- Reaches forward from a router's gantry to carry one of the two posts of its front guard.
- Datum: the rear of two screw holes in a steel shelf, on the shelf's top.
- Shelf holes: 11 mm, at 0 and 50 forward. The shelf ends at 70. A casting stands 30 behind the datum.
- M10 screws come from below into a tapped block, 90 x 30 x 12, that lies inside this part.
- The post's rear face is 507.5 forward; it is 80 wide and runs past above and below.
- The cutter's tip can pass over, 106 above the shelf. At one of the two posts the tips of the lowered drills can too, 68 above the shelf.
- Load at the post: 17 kg of guard, plus 500 N from someone leaning on it.
- 400 a year.

A cantilever with a threaded block inside it has to be hollow, and the post wants a face as wide as itself. Box section 80 x 60 x 5 in S235 gives both. It is sawn square to 527.5 mm, so it starts 10 mm ahead of the casting and butts on the post for welding.

At 60 mm high it passes 46 mm under the cutter, but only 8 mm under the lowered drills; they would hit a section 80 mm high. The load of 670 N acts 457 mm beyond the shelf's edge, which makes 306 N m and about 14 MPa in the tube. The rear screw takes most of the lift, roughly 4 kN, which an M10 carries easily.

Two 11 mm holes go through the bottom wall only, so the upper face stays closed to dust. They are drilled in a jig to match the shelf.

CAD program (CadQuery, mm):

```python
"""Guard arm. X points forward and Z up, from the middle of its rear end: 20 behind the brief's datum and 30 above it."""

import cadquery as cq

CLEAR = {3: 3.4, 4: 4.5, 5: 5.5, 6: 6.6, 8: 9, 10: 11, 12: 13.5, 16: 17.5}
GUARD = cq.Vector(-550, -1280, 1220)
RIM_T = 2.5
POST_W = 80
POST_D = 40
POST_X = GUARD.x - RIM_T - POST_D / 2
GUARD_ARM_H, GUARD_ARM_WALL, GUARD_ARM_X, GUARD_ARM_SCREWS = 60, 5, -1120, (-1100, -1050)


def box_section(w, h, wall, length):
    """Cold-formed hollow section: the outside corner radius is twice the wall."""
    outside = cq.Workplane("YZ").rect(w, h).extrude(length).edges("|X").fillet(2 * wall)
    inside = cq.Workplane("YZ").rect(w - 2 * wall, h - 2 * wall).extrude(length).edges("|X").fillet(wall)
    return outside.cut(inside)


part = box_section(POST_W, GUARD_ARM_H, GUARD_ARM_WALL, POST_X - POST_D / 2 - GUARD_ARM_X)
holes = (
    cq.Workplane("XY", origin=(0, 0, -GUARD_ARM_H / 2))
    .pushPoints([(x - GUARD_ARM_X, 0) for x in GUARD_ARM_SCREWS])
    .circle(CLEAR[10] / 2)
    .extrude(GUARD_ARM_WALL)
)

result = part.cut(holes)
```
